In a toy's gearbox this gear must turn its shaft at a third of the speed of a 10-tooth pinion of module 0.5, profile-shifted by +0.3, on a parallel shaft 9.92 mm away. Measured along the shafts from the gearbox's seam, the pinion's teeth run from 14.5 to 18.5 mm, and from 18.5 mm on a larger gear on the pinion's shaft sweeps across this one's face. The shaft is knurled steel wire, 2 mm across and without shoulders; it turns at up to 1,050 rpm and carries at most 19 mN m when the motor stalls. Grease is put in once, at assembly, and 100,000 gears are needed a year.

Three to one from 10 teeth means 30 teeth. A shift of −0.3 matches the pinion's +0.3. Acetal slides well on itself with a single greasing, and moulding gives finished teeth.

The face is 2.5 mm wide. At stall the tooth force is 19 / 7.5 = 2.5 N, and with all of it on the tip of one tooth, 1.13 mm above a root 0.75 mm thick, the bending stress is about 6 × 2.5 × 1.13 / (2.5 × 0.75²) = 12 MPa, little for acetal. Set at 15.3 to 17.8 mm, the teeth lie wholly on the pinion and stay 0.7 mm clear of the larger gear.

A hub 5 mm across adds 2 mm on the free side. It lengthens the 1.98 mm press bore to 4.5 mm, so the gear sits square on a shaft that offers no shoulder. Both ends of the bore have a lead-in for the press.

CAD program (build123d, mm):

```python
"""Lay wheel. Its teeth begin at z = 0, which lies 15.3 mm from the gearbox's seam; +z points away from the seam."""

import math
from build123d import *

PRESS_BORE = 1.98
HUB = 5
FINE = 0.5
SHIFT = 0.3
BACKLASH = 0.06
WHEEL_T = 30
GEAR_W = 2.5
Z = Vector(0, 0, 1)
CUT = Mode.SUBTRACT


def slope(degrees):
    return math.tan(math.radians(degrees))


def polar(radius, degrees, about=(0, 0)):
    return about[0] + radius * math.cos(math.radians(degrees)), about[1] + radius * math.sin(math.radians(degrees))


def post(d, root, way, length, draft=0.0):
    """A round boss or core pin, d across at its tip and wider towards its root by the draft."""
    plane = Plane(root, z_dir=way)
    return Solid.make_cone(d / 2 + length * slope(draft), d / 2, length, plane) if draft else Solid.make_cylinder(d / 2, length, plane)


def turned(profile, origin=(0, 0, 0), way=Z, seam=None):
    """A solid of revolution from points (radius, height); two points give an arc through the first, a lone height a dome."""
    plane = Plane(origin, x_dir=seam, z_dir=way)
    at = lambda p: plane.from_local_coords((p[0], 0, p[1]))
    edges, last = [], profile[0]
    for step in [*profile[1:], profile[0]]:
        if not isinstance(step, tuple):
            edge, last = Edge.make_tangent_arc(at((0, step)), plane.x_dir, at(last)), (0, step)
        elif isinstance(step[0], tuple):
            edge, last = Edge.make_three_point_arc(at(last), at(step[0]), at(step[1])), step[1]
        else:
            edge, last = Edge.make_line(at(last), at(step)), step
        edges.append(edge)
    return Solid.revolve(Face(Wire(edges)), 360, Axis(origin, way))


def spur(module, teeth, z0, z1, shift=0.0, addendum=1.0, backlash=BACKLASH, blunt=0.0):
    """Involute teeth of 20 degrees round Z, the first on +X; blunt rounds their tips."""
    involute = lambda angle: math.tan(angle) - angle
    pitch, pressure = module * teeth / 2, math.radians(20)
    base, root, tip = pitch * math.cos(pressure), pitch + module * (shift - addendum - 0.25), pitch + module * (shift + addendum)
    thick = module * (math.pi / 2 + 2 * shift * math.tan(pressure)) - backlash
    half = lambda r: math.degrees(thick / 2 / pitch + involute(pressure) - involute(math.acos(min(base / r, 1))))
    low, high = max(base, root), tip - blunt
    middle, edges = low + 0.45 * (high - low), []
    for k in range(teeth):
        at = lambda r, side, k=k: Vector(*polar(r, k * 360 / teeth + side * half(r)), z0)
        for side in (-1, 1):
            edges.append(Edge.make_three_point_arc(at(low, side), at(middle, side), at(high, side)))
            if root < base:
                edges.append(Edge.make_line(at(root, side), at(low, side)))
        edges.append(Edge.make_three_point_arc(at(high, -1), at(tip, 0), at(high, 1)) if blunt else Edge.make_line(at(high, -1), at(high, 1)))
        edges.append(Edge.make_three_point_arc(at(root, 1), Vector(*polar(root, (k + 0.5) * 360 / teeth), z0), at(root, -1, k + 1)))
    return Solid.extrude(Face(Wire(edges)), Z * (z1 - z0))


def bore(d, z0, z1, lead=0.3, draft=0.0):
    """A hole along Z with a lead-in at each end; by the draft it widens both ways from its middle."""
    r, waist = d / 2 + (z1 - z0) / 2 * slope(draft), [(d / 2, (z0 + z1) / 2)] if draft else []
    return turned([(0, z0), (r + lead, z0), (r, z0 + lead), *waist, (r, z1 - lead), (r + lead, z1), (0, z1)])


with BuildPart() as gear:
    add(spur(FINE, WHEEL_T, 0, GEAR_W, -SHIFT))
    add(post(HUB, (0, 0, 0), -Z, 2))
    add(bore(PRESS_BORE, -2, GEAR_W), mode=CUT)

result = gear.part
```
